We need the bottom cover of a waterproof steering servo. It carries the control board and lets the lead out. 60,000 a year; it sees mud and hosing.

Datum: centre of the outer bottom face, X along, Z up.
- Metal case above: joint at Z = 5 mm, 40 x 20 mm, R1 corners, inner walls at X = 18.8 and Y = ±8.8, the latter clear only from X = -15.15 to 4.4, between the screw bosses and the motor cradle. A 0.6 mm O-ring lies 0.8 mm inside the edge.
- Board: 28.6 x 15.4 x 1 mm, underside at Z = 3.2, four 1.6 mm holes on 24.8 x 11.2 mm. It is never removed.
- Lead: three 1.3 mm wires side by side, leaving at -X, centred at Z = 2.55. Pulls on it must not reach the solder.
- Rubber grommet round the lead: neck 5.3 mm wide, 1.65 mm between flanges, flush with the joint; inner flange 8 mm wide. A sealing bead stands 0.25 mm proud of the neck's floor and sides, and the O-ring's groove runs on across its top.
- Four screws from below on 34.9 x 14.9 mm: shank 1.7, head 3.6 x 1.3 mm, 95 N each, each with a 1.7 x 0.5 mm O-ring.

A shallow tray with posts, seats and a groove is an injection moulding, here in PA6-GF30 with a 1.1 mm floor and 1 degree of draft.

Since the board stays for life, it needs no screws. It rests on four posts, and 1.4 mm studs through its holes are heat-staked into heads 2.4 mm wide. Between the two posts at the lead end, a rib stops 1.1 mm short of the board. The 1.3 mm wires are squeezed 15% there, which keeps pulls off the solder.

The grommet drops into a notch 5.4 mm wide, open at the rim, which squeezes its bead by 0.2 mm at the floor and each side. Lips on ribs from the floor locate the cover in the case, and a groove 0.47 mm deep squeezes the O-ring 22%.

The screw heads sink into recesses 1.6 mm deep. Each ring sits in a 2.5 mm gland round the shank, squeezed 20% whatever the screw's tension. The head still bears on 5.3 mm²: 95 / 5.3 = 18 MPa.

The model, in CadQuery:

```python
"""Bottom cover. With its studs heat-staked over the board."""

from math import radians, tan
import cadquery as cq

LENGTH, WIDTH, CORNER_R = 40, 20, 1
CASE_Z = 5
DRAFT = 1
INSIDE_R = 0.3
OUTPUT_X = -10
EDGE_R = 0.2
TRAY_R = 8.45
LIP_T = 0.8
LIP_H = 0.9
LIP_PLAY = 0.1
CASE_WALL = 1.2
PORT_R = 2.3
BOTTOM_T, POST_R = 1.1, 2.7
BOTTOM_R = 0.9
SEAL_INSET = 0.8
GROOVE_W = 0.75
GROOVE_DEPTH = 0.47
SCREW_PITCH = (34.9, 14.9)
HEAD_D = 3.6
SCREW_Z = 1.6
CLEAR_D = 1.9
HEAD_GLAND_D = 2.5
HEAD_GLAND_H = 0.7
THIRD_PINION, OUTPUT_WHEEL = (0.4, 13), (0.4, 42)  # module, teeth


def centres(pinion, wheel):
    module, pinion_teeth = pinion
    _, wheel_teeth = wheel
    return module * (pinion_teeth + wheel_teeth) / 2


CENTRE_X = OUTPUT_X + centres(THIRD_PINION, OUTPUT_WHEEL)
BOARD_T = 1
BOARD_Z = 3.2
STUD_PITCH = (24.8, 11.2)
STUD_D = 1.4
STUD_POST_D = 2.6
STUD_HEAD_D = 2.4
STUD_HEAD_H = 0.5
CLAMP_T, CLAMP_GAP = 0.8, 1.1  # the lead is squeezed 15% between a rib and the board
LEAD_NOTCH_W = 5.4


def level(z):
    return cq.Workplane("XY", origin=(0, 0, z))


def down_from(z):
    """A workplane at z that extrudes towards the floor."""
    return cq.Workplane(cq.Plane(origin=(0, 0, z), xDir=(1, 0, 0), normal=(0, 0, -1)))


def edges_at(part, z, selector=None):
    def is_level(edge):
        box = edge.BoundingBox()
        return abs(box.zmin - z) < 0.01 and abs(box.zmax - z) < 0.01

    return part.edges(selector).filter(is_level)


def rounded_rect(length, width, radius):
    return cq.Sketch().rect(length, width).vertices().fillet(radius)


def seal_line(grow=0.0):
    """Length, width and corner radius of the case seals, which pass outside the screws."""
    width = WIDTH - 2 * SEAL_INSET + 2 * grow
    return LENGTH - WIDTH + width, width, (width - SCREW_PITCH[1]) / 2


def seal_groove(z):
    outer = down_from(z).placeSketch(rounded_rect(*seal_line(GROOVE_W / 2))).extrude(GROOVE_DEPTH)
    inner = down_from(z).placeSketch(rounded_rect(*seal_line(-GROOVE_W / 2))).extrude(GROOVE_DEPTH)
    return outer.cut(inner)


def case_lips():
    """Four lips that locate a moulding inside the middle case."""
    inset = CASE_WALL + LIP_PLAY + LIP_T / 2
    start = -SCREW_PITCH[0] / 2 + PORT_R + 2 * LIP_PLAY
    side_x, side_y = (start + CENTRE_X) / 2, WIDTH / 2 - inset
    end_x = LENGTH / 2 - inset
    return (
        cq.Sketch()
        .push([(side_x, -side_y), (side_x, side_y)])
        .rect(CENTRE_X - start, LIP_T)
        .reset()
        .push([(end_x, -5), (end_x, 5)])
        .rect(LIP_T, 1.8)
        .reset()
        .vertices()
        .fillet(0.35)
    )


cover = down_from(CASE_Z).placeSketch(rounded_rect(LENGTH, WIDTH, CORNER_R)).extrude(CASE_Z, taper=DRAFT)
cover = cover.faces("<Z").edges().fillet(BOTTOM_R)

# Tray between four screw posts
screw_posts = (
    cq.Sketch()
    .rarray(SCREW_PITCH[0] + 2 * POST_R, SCREW_PITCH[1] + 2 * POST_R, 2, 2)
    .rect(4 * POST_R, 4 * POST_R)
    .reset()
    .vertices()
    .fillet(POST_R)
)
tray = (
    down_from(CASE_Z)
    .rect(LENGTH - WIDTH + 2 * TRAY_R, 2 * TRAY_R)
    .extrude(CASE_Z - BOTTOM_T, taper=DRAFT)
    .cut(down_from(CASE_Z).placeSketch(screw_posts).extrude(CASE_Z - BOTTOM_T, taper=-DRAFT))
)
cover = cover.cut(tray)
cover = edges_at(cover, BOTTOM_T).fillet(INSIDE_R)
cover = cover.cut(seal_groove(CASE_Z))

# Lips that locate it in the case, on ribs from the floor
lip_z = CASE_Z - GROOVE_DEPTH
cover = cover.union(level(lip_z).placeSketch(case_lips()).extrude(GROOVE_DEPTH + LIP_H))
cover = cover.faces(">Z").edges().chamfer(0.25)
cover = cover.union(down_from(lip_z).placeSketch(case_lips()).extrude(lip_z - BOTTOM_T, taper=-DRAFT))

# Four posts with studs for the board, and between the first two a rib that clamps the lead against it
cover = cover.union(
    down_from(BOARD_Z)
    .rarray(*STUD_PITCH, 2, 2)
    .circle(STUD_POST_D / 2)
    .extrude(BOARD_Z - BOTTOM_T, taper=-DRAFT)
)
cover = cover.union(level(BOARD_Z).rarray(*STUD_PITCH, 2, 2).circle(STUD_D / 2).extrude(BOARD_T))
cover = cover.union(
    level(BOTTOM_T)
    .center(-STUD_PITCH[0] / 2, 0)
    .box(CLAMP_T, STUD_PITCH[1], BOARD_Z - CLAMP_GAP - BOTTOM_T, centered=(True, True, False))
)
cover = edges_at(cover, BOARD_Z - CLAMP_GAP, "|Y").fillet(EDGE_R)

# Notch for the grommet
notch_lean = CASE_Z * tan(radians(DRAFT))
cover = cover.cut(
    down_from(BOTTOM_T + CASE_Z)
    .center(-LENGTH / 2, 0)
    .rect(5 + 2 * notch_lean, LEAD_NOTCH_W + 2 * notch_lean)
    .extrude(CASE_Z, taper=DRAFT)
)

# Recessed screw holes, each with a gland for its ring; a head bears on 5.3 mm2
for radius, depth in (
    (HEAD_D / 2 + 0.1, SCREW_Z),
    (HEAD_GLAND_D / 2, SCREW_Z + HEAD_GLAND_H),
    (CLEAR_D / 2, CASE_Z),
):
    cover = cover.cut(level(0).rarray(*SCREW_PITCH, 2, 2).circle(radius).extrude(depth))

# Heads staked from the studs
cover = cover.union(
    level(BOARD_Z + BOARD_T).rarray(*STUD_PITCH, 2, 2).circle(STUD_HEAD_D / 2).extrude(STUD_HEAD_H)
)
cover = edges_at(cover, BOARD_Z + BOARD_T + STUD_HEAD_H).fillet(EDGE_R)

result = cover
```
